A dial gauge for nitrogen lines works without power, so gas pressure itself must move its pointer. This part turns pressure into motion. Positions are from the pointer's axis, in the part's own mid-plane.

- Gas enters through a 1.6 mm hole in a stainless block. The block's face is at x = -3 mm, looks towards -x, and has the hole at y = -19 mm.
- The other end is closed by a 4 mm square stainless bar, which runs from 5 mm behind the mid-plane to 10.2 mm in front. Its face is at x = 16 mm, y = 0 and looks towards +y.
- From full vacuum to the overload stop, just past 6.9 bar, the closed end has to move about 1.6 mm and return.
- In a fault the pressure reaches the supply's 10 bar, with the end held by its stop. No lasting change is allowed.
- Room: a round case, 50.4 mm inside; from 10 mm behind the mid-plane to 7 mm in front.
- Gas-tight ends; nothing may rust or shed plating.
- 1,500 pieces a year.

A flattened tube bent to a C uncurls under pressure and springs back, which gives the motion without a sliding seal. The two faces fix the arc: 19 mm mean radius, 270 degrees, centred 3 mm beside the pointer's axis. It leaves 2.1 mm to the case at its nearest point.

The section is 9 mm by 2.2 mm with a 0.25 mm wall. Its flat sides have to flex, and they set the limit. Taken as a clamped strip 8.5 mm wide at 10 bar, a side sees 1.0 × 8.5² / (2 × 0.25²) = 578 MPa. Drawn tube can come with its wall 10% thin, which raises that to 578 / 0.9² = 714 MPa. Hard-drawn 316L with a yield strength of at least 750 MPa stays elastic even then, with only 5% to spare. By the same estimate, a 0.2 mm wall would reach 920 MPa. Travel and the 10 bar case are still to be tested.

Inside, the tube is 1.7 mm wide, so the 1.6 mm gas hole opens fully into it. 316L can be laser welded to both stainless end pieces and needs no plating.

CAD program (CadQuery, mm):

```python
"""Bourdon tube. The origin is the arc's centre, at x = -3 mm from the pointer's axis."""

import cadquery as cq

BOURDON_R = 19
BOURDON_ARC = 270
BOURDON_W = 2.2
BOURDON_H = 9
BOURDON_WALL = 0.25


def revolved_section(wall):
    section = (
        cq.Sketch()
        .rect(BOURDON_W - 2 * wall, BOURDON_H - 2 * wall)
        .vertices()
        .fillet(BOURDON_W / 2 - 0.1 - wall)
        .reset()
    )
    return (
        cq.Workplane("XZ")
        .placeSketch(section.moved(cq.Location((BOURDON_R, 0, 0))))
        .revolve(BOURDON_ARC, (0, 0, 0), (0, 1, 0))
    )


result = revolved_section(0).cut(revolved_section(BOURDON_WALL))
```
